This plate closes the body of a 2.5 inch quadcopter and carries its battery. Measure from the centre of the craft, x across and y toward the tail.

It rests on three standoffs at (0, −27) and (±8.5, 32.4), each with an M2 countersunk screw, head 3.8 mm. Nothing may stand proud, because a pad is glued on top.

Two upright 2 mm plates, inner faces at x = ±7, come up through it. Each has a tab from y = −24.8 to −20, reaching 2 mm above the standoffs, and a taller part that runs forward from y = −31.5. At the tail a soft wedge fills a V with its tip at (0, 27.5), radius 1.5 mm, opening to x = ±6.5 at y = 35.5.

The pack weighs 50 g, is held by a 10 mm strap round the plate and presses with up to 5 N. Propeller discs come within 14.8 mm of the centreline. Yearly need: 200.

The load is small and the shape is flat, so I rout it from 2 mm phenolic laminate, flush with the tabs. With 5 N midway between standoffs 59.4 mm apart, the bending moment is 74 N·mm. Across the two long windows 15.8 mm of width remains, and the stress is about 8 MPa. The same load over the rear windows gives about 10 MPa.

The waist is 22.6 mm wide. Ears at y = 15 stand out 1.7 mm and stop the strap sliding back; the 26.2 mm wide front stops it the other way. That front still clears the propeller discs by more than 1.5 mm.

Countersinks of 4 mm take the heads flush and leave about 1.1 mm of sheet under them. The closed tab slots are 0.04 mm short for a push fit and have relieved corners. The front notches are open, with 0.1 mm of play. Chamfers on both faces keep the strap off sharp edges.

The part in CadQuery (millimetres):

```python
"""Top plate."""

import cadquery as cq

TOP_T = 2
CAGE_T = 2
BAY = 14                                   # clear width between the two upright plates
EDGE, WINDOW_EDGE = 0.5, 0.4               # chamfers on both faces, at the outer rim and at the windows
M2_CLEAR = 2.2
REAR_X, REAR_Y, FRONT_Y = 8.5, 32.4, -27
POSTS = [(0, FRONT_Y), (REAR_X, REAR_Y), (-REAR_X, REAR_Y)]
SINK_D = 3.8
SINK_RIM = 0.1
CAGE_X = BAY / 2 + CAGE_T / 2
CAGE_BACK = -31.5
TOP_TAB = (-24.8, -20)
SLOT_PLAY = 0.1                            # for the sheet's thickness, all of it on the slot's outer side
TAB_GRIP, NOTCH_PLAY = 0.02, 0.1           # at each end: the tabs are a push fit in the closed slots, and free in the open notches
EAR_D = 1.2
EAR_SPAN = 3.5
TOP_HALF, TOP_WIDE_HALF, TOP_FRONT, TOP_BACK = 11.3, 13.1, -33.2, 35.5
NOTCH_Y, NOTCH_HALF, NOTCH_R = 27.5, 6.5, 1.5
STRAP_EAR_Y, STRAP_EAR = 15, 1.7
LONG_WINDOW_X, LONG_WINDOW = 6.1, (3.4, 16.4)
SHORT_SLOTS_Y, SHORT_SLOT = (-13, 12.5), (3.2, 2)
REAR_WINDOW = [(1.2, 22.3, 0.7), (6.7, 28.9, 0.9), (8.9, 27.1, 0.9), (8.9, 18.2, 0.9), (4.7, 18.2, 0.9)]


def profile(corners):
    """A closed outline through corners (x, y, radius)."""
    face = cq.Face.makeFromWires(cq.Wire.makePolygon([cq.Vector(x, y, 0) for x, y, _ in corners], close=True))
    for x, y, radius in corners:
        if radius:
            corner = min(face.Vertices(), key=lambda v: (v.Center() - cq.Vector(x, y, 0)).Length)
            face = face.fillet2D(radius, [corner])
    return cq.Workplane(obj=face.outerWire()).toPending()


def flipped(corners, sx=1, sy=1):
    return [(sx * x, sy * y, r) for x, y, r in corners]


def both_sides(half):
    return half + [(-x, y, r) for x, y, r in reversed(half) if x]


def tab_slot(side, y0, y1, ears):
    """A slot for the cage plate on that side, with relieved corners at the ends that ears names."""
    x = side * (CAGE_X + SLOT_PLAY / 2)
    slot = cq.Workplane().moveTo(x, (y0 + y1) / 2).rect(CAGE_T + SLOT_PLAY, y1 - y0).extrude(TOP_T)
    relief = (
        cq.Workplane()
        .pushPoints([(x, (y0 + EAR_D / 2, y1 - EAR_D / 2)[k]) for k in ears])
        .slot2D(EAR_SPAN, EAR_D)
        .extrude(TOP_T)
    )
    return slot.union(relief)


def window_edges(part):
    return [e for face in part.faces("|Z").vals() for wire in face.innerWires() for e in wire.Edges()]


def strap_ear(x):
    return [(x, STRAP_EAR_Y - 2.8, 1.5), (x + STRAP_EAR, STRAP_EAR_Y - 1.4, 1.2), (x + STRAP_EAR, STRAP_EAR_Y + 1.4, 1.2), (x, STRAP_EAR_Y + 2.8, 1.5)]


def top_outline():
    return profile(both_sides([
        (11.4, TOP_FRONT, 1), (TOP_WIDE_HALF, TOP_FRONT + 1.6, 1), (TOP_WIDE_HALF, -18.9, 1), (TOP_HALF, -16.9, 1.5), *strap_ear(TOP_HALF),
        (TOP_HALF, TOP_BACK, 2.4), (NOTCH_HALF, TOP_BACK, 2.4), (0, NOTCH_Y, NOTCH_R)]))


def top_windows():
    half_w, half_l = LONG_WINDOW[0] / 2, LONG_WINDOW[1] / 2
    long = [(LONG_WINDOW_X + sx * half_w, sy * half_l, 1.1) for sx, sy in ((-1, -1), (1, -1), (1, 1), (-1, 1))]
    short = [[(LONG_WINDOW_X + sx * SHORT_SLOT[0] / 2, y + sy * SHORT_SLOT[1] / 2, 0.8) for sx, sy in ((-1, -1), (1, -1), (1, 1), (-1, 1))] for y in SHORT_SLOTS_Y]
    return [profile(flipped(w, side)) for w in (long, *short, REAR_WINDOW) for side in (1, -1)]


def top_slots():
    return [slot for side in (1, -1) for slot in (
        tab_slot(side, TOP_TAB[0] + TAB_GRIP, TOP_TAB[1] - TAB_GRIP, (0, 1)), tab_slot(side, TOP_FRONT - 2, CAGE_BACK + NOTCH_PLAY, (1,)))]


plate = top_outline().extrude(TOP_T).faces("|Z").edges().chamfer(EDGE)
for window in top_windows():
    plate = plate.cut(window.extrude(TOP_T))
plate = plate.newObject(window_edges(plate)).chamfer(WINDOW_EDGE)
for slot in top_slots():
    plate = plate.cut(slot)

result = (
    plate.faces(">Z")
    .workplane(origin=(0, 0, TOP_T))
    .pushPoints(POSTS)
    .cskHole(M2_CLEAR, SINK_D + 2 * SINK_RIM, 90)
)
```
